This piston pulls a lifting rope by way of a sheave fork on its pressure side.

- Bore: 80 mm, honed, hard-anodised aluminium; stroke 1,000 mm.
- Air: up to 0.55 MPa on the fork's side, 0.05 MPa on the other.
- Fork: a flat base 10 mm thick, held by two M6 x 20 screws, 9 mm to each side of the axis. It pulls with up to 2.5 kN along the axis.
- Seal: double-acting lip seal, 80 x 68 x 7.5 mm.
- Guides: PTFE tape, 9.8 mm wide and 1.5 mm thick. Metal must not touch the bore.
- End stops: two 8 mm rods, 31 mm from the axis, meet the fork's side; a 50 mm rubber buffer meets the other.
- Needed: 150 a year.

All but two holes is round, so the piston is turned from 6061 bar. The body is 79.2 mm in diameter, 0.4 mm clear of the bore all round. Wound into 76.9 mm grooves, the tape stands at 79.9 mm and carries the piston before metal can touch.

One guide sits near each end, 32 mm apart between centres, with the seal between them in an 8 mm groove of 68 mm root. That sets the length at 48 mm.

The fork's pull gives 1.25 kN on each M6 screw, or 62 MPa in its thread. The screws reach 10 mm into the aluminium, and the threads are 12 mm deep. The holes are blind, so no air leaks past the seal. Both faces stay flat for rods and buffer to land on.

CAD program (CadQuery, mm):

```python
"""Piston."""

import cadquery as cq

SIDES = (-1, 1)
M6_D, M6_PITCH, M6_CORE = 6, 1, 5

PISTON_D = 79.2
PISTON_L = 48
# grooves (root diameter, from z, to z)
WEAR_GROOVES, SEAL_GROOVE = [(76.9, 3, 13), (76.9, 35, 45)], (68, 17, 25)
PISTON = [(PISTON_D / 2 - 0.5, 0), (PISTON_D / 2, 1), (PISTON_D / 2, PISTON_L - 1), (PISTON_D / 2 - 0.5, PISTON_L)]
FORK_SCREW = 9
THREAD_DEPTH = 12
PISTON_HOLES = [(0, s * FORK_SCREW) for s in SIDES]


def groove(piece, grooves, out_to=41):
    """Cuts grooves (root diameter, from z, to z) round the z axis."""
    for d, z0, z1 in grooves:
        ring = cq.Workplane("XY").workplane(offset=z0).circle(out_to).circle(d / 2).extrude(z1 - z0)
        piece = piece.cut(ring)
    return piece


def tapped(piece, points, depth):
    """Tapped M6 holes up from z = 0, drilled three pitches past the thread."""
    holes = cq.Workplane("XY").pushPoints(points)
    core = holes.circle(M6_CORE / 2).extrude(depth + 3 * M6_PITCH)
    thread = cq.Workplane("XY").pushPoints(points).circle(M6_D / 2).extrude(depth)
    return piece.cut(core).cut(thread)


piece = (
    cq.Workplane("XZ")
    .polyline([(0, 0), *PISTON, (0, PISTON_L)])
    .close()
    .revolve(360, (0, 0, 0), (0, 1, 0))
)
piece = groove(piece, [*WEAR_GROOVES, SEAL_GROOVE])
result = tapped(piece, PISTON_HOLES, THREAD_DEPTH)
```
